The port wing of a 4 m drone needs an end cap that closes the foam core and holds an airspeed tube and a navigation lamp in rain at up to 30 m/s. Take the spar axis at the core's end face as datum: the section there has a 251 mm chord starting 60 mm ahead, is 15 % thick with 2 % camber, 3° nose-up; the 22 mm spar stops 8 mm inside its 22.2 mm bore, and a pocket 12 mm long, 8 mm high and 12 mm deep lies 85 mm aft. The 5 mm airspeed tube runs fore and aft 7 mm outboard, from 150 to 42 mm ahead, and the lamp, 70 × 5 × 2 mm with a lead from inside, is centred 25 mm aft with its outer face 25 mm outboard, where the span ends. The leads of both come out of the core by a channel 11 mm wide and 8 mm deep, just below the axis and centred 36 mm aft. The core ends 109 mm aft; behind it an aileron with flat faces moves 3 mm inboard of the cap. Build four a year.

The lamp is 2 mm thick, so the cap itself may be 23 mm long. Over that length it narrows to 28 % of the wing's relative thickness, and its nose draws back 22 mm. The end face is still about 9 mm thick, enough for the 5 mm lamp.

A rounded hollow shape with a tube socket inside suits sintered PA12, with a nominal 2 mm wall. Two 16 mm holes in the inner face let the loose powder out, and the forward one, over the core's channel, lets the leads in.

A peg 7 mm long fills the end of the spar's bore and locates the cap. A key in the pocket stops it turning, so it can be bonded without a jig.

The airspeed tube slides into a 5.1 mm bore that opens through the leading edge, and an 8 mm boss gives it length to bond to. Sintering can leave the bore tighter than the tube, so a 5.1 mm drill is run through it first. A 3 mm hole brings the lamp's lead out through the end face.

CAD program (build123d, mm):

```python
"""Left wing tip. X runs aft, z up, and outboard is -y; the brief's datum lies at (160, -1585, 0). The tip is drawn for starboard and mirrored at the end."""

from dataclasses import dataclass, replace
from functools import cache, reduce
from math import atan, ceil, copysign, degrees, radians, sqrt, tan
from build123d import *

@dataclass(frozen=True)
class Panel:
    """A straight-tapered flying surface along +y: a NACA four-digit section ahead of the hinge line, flat faces behind it."""

    nose: tuple  # x of the leading edge at root and tip
    chord: tuple  # at root and tip
    span: float
    thick: float  # this and the next two as shares of the chord
    hinge: float
    camber: float = 0
    incidence: float = 0
    hinge_z: float = 0

    def station(self, y):
        """Leading edge and chord at y."""
        return [root + (tip - root) * y / self.span for root, tip in (self.nose, self.chord)]

    def skin(self, y, s):
        """A point of the skin: s squared is its share of the chord, and s is negative on the lower side."""
        nose, chord = self.station(y)
        u = s * s
        half = 5 * self.thick * (0.2969 * abs(s) - 0.126 * u - 0.3516 * u**2 + 0.2843 * u**3 - 0.1015 * u**4)
        mean = 4 * self.camber * u * (1 - u) - u * tan(radians(self.incidence))
        return Vector(nose + chord * u, y, chord * (mean + copysign(half, s)))

    def way(self, y, s):
        """The skin's derivative by s."""
        return (self.skin(y, s + 1e-5) - self.skin(y, s - 1e-5)) / 2e-5

    def height(self, x, y, side):
        nose, chord = self.station(y)
        return self.skin(y, side * sqrt((x - nose) / chord)).Z

    def edge(self, y, side):
        """The upper (1) or lower (-1) corner of the trailing edge."""
        nose, chord = self.station(y)
        return Vector(nose + chord, y, chord * (side * EDGE_THICK / 2 - tan(radians(self.incidence))))

    def hinge_x(self, y):
        nose, chord = self.station(y)
        return nose + self.hinge * chord

    def hinge_place(self, y):
        """On the hinge line, with y along it."""
        sweep = degrees(atan((self.hinge_x(0) - self.hinge_x(self.span)) / self.span))
        return Pos(self.hinge_x(y), y, self.hinge_z) * Rot(0, 0, sweep)

    def cove(self, y):
        """The s at which a fixed core ends, just ahead of the hinge line."""
        return sqrt(self.hinge - HINGE_GAP / self.station(y)[1])


@dataclass(frozen=True)
class Surface:
    """A control surface: the part of a panel behind the hinge line, from y0 to y1."""

    panel: Panel
    y0: float
    y1: float
    up: float  # travel in degrees
    down: float
    link_y: float = 0  # where its pushrod lies
    ahead: float = 45  # its servo's axis, ahead of the hinge line
    hand: int = 1  # 1: the servo's case lies inboard of the pushrod
    lean: float = 0  # the servo arm, aft of straight down

    def hinges(self):
        return [self.panel.hinge_place(y) for y in (self.y0 + HINGE_FROM_END, (self.y0 + self.y1) / 2, self.y1 - HINGE_FROM_END)]

    def corners(self, y):
        """Its section: nose land, upper bevel, trailing edge, lower bevel."""
        sides = []
        for side, travel in ((1, max(self.up, LEAST_BEVEL)), (-1, self.down)):
            land = Vector(self.panel.hinge_x(y) + HINGE_GAP, y, self.panel.hinge_z + side * NOSE_LAND / 2)
            front, back = self.panel.skin(y, side * sqrt(self.panel.hinge)), self.panel.edge(y, side)
            slope, bevel = (back.Z - front.Z) / (back.X - front.X), side * tan(radians(travel + BEVEL_SPARE))
            rise = (front.Z + slope * (land.X - front.X) - land.Z) / (1 - slope * bevel)
            sides.append([land, land + Vector(rise * bevel, 0, rise), back])
        return sides[0] + sides[1][::-1]

    def underside(self):
        """The plane of its flat lower face, which is z = 0 of the piece."""
        (*_, back, front, _), (*_, far, _) = self.corners(self.y0), self.corners(self.y1)
        return Plane(front, back - front, (back - front).cross(far - front))

    def section(self, y):
        """Its corners in the piece's coordinates, y from its inner end."""
        near, far = ([self.underside().to_local_coords(p) for p in self.corners(end)] for end in (self.y0, self.y1))
        points = [a + (b - a) * ((y - a.Y) / (b.Y - a.Y)) for a, b in zip(near, far)]
        _, shoulder, upper, lower, *_ = points
        points[2] = shoulder + (upper - shoulder) * ((lower.X - shoulder.X) / (upper.X - shoulder.X))  # the trailing edge is square to the lower face
        return points

    def hard_points(self):
        """The hinges that sit in bushes; a rudder is so thin that its hinges lie against both skins."""
        return self.hinges() if self.link_y else []

    def horn_place(self):
        face, hinge = self.underside(), Plane(self.panel.hinge_place(self.link_y))
        foot = hinge.from_local_coords((HORN_AFT, self.hand * (LINK_COLLAR + HORN_T / 2), 0))
        drop = Vector(0, 0, (foot - face.origin).dot(face.z_dir) / face.z_dir.Z)
        return Plane(foot - drop, hinge.y_dir.cross(face.z_dir), face.z_dir).location

    def bay_place(self):
        """The middle of its servo cover's outer face, level with the lower skin."""
        middle = self.panel.hinge_place(self.link_y) * Pos(-self.ahead - BAY_SERVO_X, -self.hand * BAY_LINK_Y, 0)
        skin = self.panel.height(middle.position.X, middle.position.Y, -1)
        return middle * Pos(0, 0, round(skin) - self.panel.hinge_z)


SPAN = 4000
ROOT_Y = 390  # where the outer wings begin
WALL = 2  # sintered shells
FIT = 0.2  # play of small sintered sockets, on the diameter
OUTER_SPAR = (22, 19, 1050)
SPAR_X = 160
REAR_X = 255
EDGE_THICK = 0.008  # of the chord
WING = Panel((45, 100), (460, 250), 1590, 0.15, 0.68, 0.02, 3, -7.5)
TAILPLANE = Panel((0, 0), (235, 235), 660, 0.14, 0.64)
FIN = Panel((-11, 49), (255, 165), 320, 0.10, 2 / 3)
HINGE_GAP, NOSE_LAND, BEVEL_SPARE, LEAST_BEVEL = 1, 2, 2, 8
HINGE_LEG = 30
HINGE_FROM_END = 45
HINGE_BUSH = (12.5, 28, 3)
HINGE_SEAT = 12.7
KEY, KEY_POCKET = (11.6, 6.5, 7.6), (12, 12, 8)  # keys on ribs, tips and junctions clock the cores: along x, y and z.
WING_KEY_X = 245
END_GAP = 3  # inboard of the flap and outboard of the outer aileron
MID_RIB_Y = 644
MID_RIB_T = 12
TIP_Y = 1585
AILERON_SPLIT = 1160
FLAP_END = MID_RIB_Y + MID_RIB_T / 2
INNER_AILERON = Surface(WING, FLAP_END + 2, AILERON_SPLIT - 2, 20, 20, 1010)
OUTER_AILERON = Surface(WING, AILERON_SPLIT + 2, TIP_Y - END_GAP, 20, 20, 1310, ahead=42)
WING_LEAD_X = 196
CHANNEL_W = 11
WING_CHANNEL_DEEP = 8
REAR_SOCKET = (21, 68)  # square outside, length
TIP_ROWS = ((0, 0, 1), (0.5, 0.1, 0.92), (0.82, 0.4, 0.65), (1, 1, 0.28))  # shares of a tip's length, of its nose's set-back and of its thickness
TIP_PEG, LAMP, LAMP_X = 7, (70, 5, 2), 185
WING_TIP_L = SPAN / 2 - ROOT_Y - TIP_Y - LAMP[2]
PITOT_X, PITOT_Y, PITOT_D, PITOT_L = 10, 1592, 5, 108
LINK_COLLAR = 4.5
BAY = (66, 56)
BAY_R = 5
BAY_ROOF = 24.5
BAY_SERVO_X = 9
BAY_LINK_Y = 28.5
BAY_LEAD_Y = -23.5
HORN_AFT = 36
HORN_T = 4
SLACK_X, SLACK_Y, SLACK_Z = (10, 30), -64, (11.5, 22)  # a pocket beside each bay, for the loop of lead on which the servo comes out.
MIN = (Align.CENTER, Align.CENTER, Align.MIN)
CUT = Mode.SUBTRACT
X, Y, Z = Vector(1, 0, 0), Vector(0, 1, 0), Vector(0, 0, 1)


def facing(at, z_dir, x_dir=None):
    """A place whose z points along z_dir."""
    return Plane(at, x_dir or (Y if abs(Vector(z_dir).normalized().X) > 0.9 else X), z_dir).location


def block(x, y, z, mode=Mode.ADD):
    """A box feature between three pairs of coordinates."""
    with Locations(tuple(sum(ends) / 2 for ends in (x, y, z))):
        Box(*(abs(b - a) for a, b in (x, y, z)), mode=mode)


def peg(at, way, d, length, mode=Mode.ADD):
    """A round boss, or with CUT a hole, from a point along a direction."""
    with Locations(facing(at, way)):
        Cylinder(d / 2, length, align=MIN, mode=mode)


def about(middle, size):
    return middle - size / 2, middle + size / 2


def foil(panel, y, inset=0.0, aft=True):
    """A panel's whole section at y, drawn in by inset; without aft it ends at the hinge line."""
    steps = [sqrt(panel.hinge) * k / 12 for k in range(-12, 13)]
    points = [panel.skin(y, s) + panel.way(y, s).normalized().cross(Y) * -inset for s in steps]
    corners = [points[-1], points[0]]
    if aft:
        backs = [panel.edge(y, side) - Z * side * inset for side in (1, -1)]
        wide, narrow = corners[0].Z - corners[1].Z, backs[0].Z - backs[1].Z
        share = 1 if inset <= 0 else (wide - WALL) / (wide - narrow)  # a room ends where it is one wall high
        corners[1:1] = [a + (b - a) * share for a, b in zip(corners, backs)]
    return Face(Wire([Edge.make_spline(points, parameters=steps), *(Edge.make_line(a, b) for a, b in zip(corners, corners[1:]))]))


def key(x, y, way):
    """A key that stands out of a face at y, into the end of a core."""
    block(about(x, KEY[0]), (y, y + way * KEY[1]), about(0, KEY[2]))


FOAM_LEFT, FOAM_RIB, CELL, LEAST_CELL = 4, 6, (58, 100), (13, 3)  # under the skin; between hollows


def clear_of(cell, taken):
    """The largest part of a rectangle that keeps one rib away from another; each is two x and two y."""
    (x0, x1), (y0, y1) = cell
    (a0, a1), (b0, b1) = ((low - FOAM_RIB, high + FOAM_RIB) for low, high in taken)
    if a0 >= x1 or a1 <= x0 or b0 >= y1 or b1 <= y0:
        return cell
    parts = (((x0, a0), (y0, y1)), ((a1, x1), (y0, y1)), ((x0, x1), (y0, b0)), ((x0, x1), (b1, y1)))
    return max(parts, key=lambda part: (part[0][1] - part[0][0]) * (part[1][1] - part[1][0]))


def strips(start, end, most):
    """Equal strips from start to end, with a rib between each two."""
    count = max(ceil((end - start) / most), 1)
    pitch = (end - start + FOAM_RIB) / count
    return [(start + k * pitch, start + (k + 1) * pitch - FOAM_RIB) for k in range(count)]


@dataclass(frozen=True)
class Core:
    """A foam core from y0 to y1, parted on z = 0."""

    panel: Panel
    y0: float
    y1: float
    spar: tuple  # x, diameter
    key_x: float
    surfaces: tuple  # those that hinge on it
    lead: tuple = ()  # cable channel: x, from y, to y, depth
    rear_socket: bool = False  # in place of the key at y0

    def seats(self, side):
        """What is milled into the parting face for keys, leads and servos: place, length in x and y, corner radius, depth."""
        found = [(Pos(self.key_x, y, 0), KEY_POCKET[0], 2 * KEY_POCKET[1], 5, KEY_POCKET[2] / 2) for y in (self.y0, self.y1)]
        if self.rear_socket:
            found[0] = (Pos(REAR_X, self.y0, 0), REAR_SOCKET[0] + FIT, 2 * REAR_SOCKET[1], 5, (REAR_SOCKET[0] + FIT) / 2)
        if self.lead and (side < 0 or self.panel is TAILPLANE):
            x, start, end, deep = self.lead
            found.append((Pos(x, (start + end) / 2, 0), CHANNEL_W, end - start, 5, deep))
        for surface in self.surfaces if self.lead else ():
            bay = surface.bay_place()
            level, through = Pos(0, 0, -bay.position.Z) * bay, 3.5 - self.panel.height(self.spar[0], self.y0, -1)
            slack = level * Pos(sum(SLACK_X) / 2, surface.hand * (SLACK_Y + BAY_LEAD_Y) / 2, 0), SLACK_X[1] - SLACK_X[0], BAY_LEAD_Y - SLACK_Y, 5
            reach = bay.position.X - self.lead[0]
            if side < 0 and reach > BAY[0] / 2:  # a branch of the channel
                found.append((level * Pos(-reach / 2 - 8, surface.hand * BAY_LEAD_Y, 0), reach - 8, CHANNEL_W, 5, self.lead[3]))
            found.append((*slack, side * (bay.position.Z + SLACK_Z[side > 0])))
            found.append((level, BAY[0] + FIT, BAY[1] + FIT, BAY_R, bay.position.Z + BAY_ROOF if side > 0 else through))
        return [seat for seat in found if seat[-1] > 0]

    def hollows(self, side):
        """Lightening pockets, between ribs of foam and clear of spar, seats and hinges; in the form of the seats."""
        taken = [(about(place.position.X, length), about(place.position.Y, width)) for place, length, width, *_ in self.seats(-1)]
        taken += [((place.position.X - HINGE_LEG, place.position.X), about(place.position.Y, HINGE_SEAT)) for place in self.hinges()]
        spar, found = about(self.spar[0], self.spar[1] + 2 * FOAM_LEFT), []
        for ys in strips(self.y0 + FOAM_RIB, self.y1 - FOAM_RIB, CELL[1]):
            nose, chord = self.panel.station(ys[1])
            behind = spar[1] if self.panel is not WING else self.lead[0] + CHANNEL_W / 2 + FOAM_RIB
            for xs in (*strips(nose + 0.05 * chord, spar[0], CELL[0]), *strips(behind, self.panel.hinge_x(ys[1]) - 2 * FOAM_RIB, CELL[0])):
                cell = reduce(clear_of, taken, (xs, ys))
                if min(high - low for low, high in cell) >= LEAST_CELL[0]:
                    deep = int(min(side * self.panel.height(x, y, side) for x in cell[0] for y in cell[1]) - FOAM_LEFT)
                    found.append((Pos(*(sum(ends) / 2 for ends in cell), 0), *(high - low for low, high in cell), 5, deep))
        return [hollow for hollow in found if hollow[-1] >= LEAST_CELL[1]]

    def pockets(self, side):
        return self.seats(side) + self.hollows(side)

    def hinges(self):
        return [place for surface in self.surfaces for place in surface.hinges()]

    def hinge_hole(self):
        """Its diameter, and its depth from the hinge line."""
        if self.panel is FIN:
            return SPLIT_HINGE_HOLE, HINGE_LEG + 1
        return HINGE_SEAT, HINGE_LEG + 1 if self.panel.hinge_z else HINGE_BUSH[1] - 1


OUTER_CORE = Core(WING, MID_RIB_Y + MID_RIB_T, TIP_Y, (SPAR_X, OUTER_SPAR[0]), WING_KEY_X, (INNER_AILERON, OUTER_AILERON),
                  (WING_LEAD_X, MID_RIB_Y, TIP_Y + 10, WING_CHANNEL_DEEP))
SPLIT_HINGE_HOLE = 4.763  # for the fin's hinges, which lie in its parting face


def rib_holes(panel, y, length, holes):
    for x, d in holes:
        peg((x, y, (panel.height(x, y, 1) + panel.height(x, y, -1)) / 2), Y, d, length, CUT)


def tip_cap(core, length, set_back, wall=0.0):
    """A rounded tip, located by a peg in the end of the spar's groove and clocked by a key."""
    panel, y0, spar = core.panel, core.y1, core.spar

    def section(out, back, thin, inset=0.0):
        nose, chord = panel.station(y0 + out * length)
        return foil(replace(panel, nose=(nose + back * set_back,) * 2, chord=(chord - back * set_back,) * 2, thick=panel.thick * thin),
                    y0 + out * length, inset)

    with BuildPart() as cap:
        loft([section(*row) for row in TIP_ROWS])
        if wall:
            loft([section(wall / length, 0, 1, wall), section(0.62, 0.25, 0.82, wall)], ruled=True, mode=CUT)
            for ahead in (20, 45):  # the powder leaves by these
                rib_holes(panel, y0, wall + 1, [(core.key_x - ahead, 16)])
        peg((spar[0], y0, 0), -Y, spar[1], TIP_PEG)
        key(core.key_x, y0, -1)
    return cap.part


@cache
def make_right_wing_tip():
    with BuildPart() as tip:
        add(tip_cap(OUTER_CORE, WING_TIP_L, 22, WALL))
        peg((PITOT_X + PITOT_L - 2, PITOT_Y, 0), -X, PITOT_D + 3, 22)
        peg((PITOT_X + PITOT_L, PITOT_Y, 0), -X, PITOT_D + 0.1, 30, CUT)
        peg((LAMP_X, TIP_Y + WING_TIP_L, 0), -Y, 3, WING_TIP_L / 2, CUT)
    return tip.part


JOINTS = []


def xyz(vector):
    return [round(v, 5) for v in Vector(vector)]


def hinge(name, at, axis, on="frame", **more):
    JOINTS.append({"name": name, "type": "hinge", "on": on, "moves": name, "at": xyz(at), "axis": xyz(axis), **more})


shape = make_right_wing_tip()

with BuildPart() as piece:
    add(shape)
    mirror(about=Plane.XZ, mode=Mode.REPLACE)

result = piece.part
```
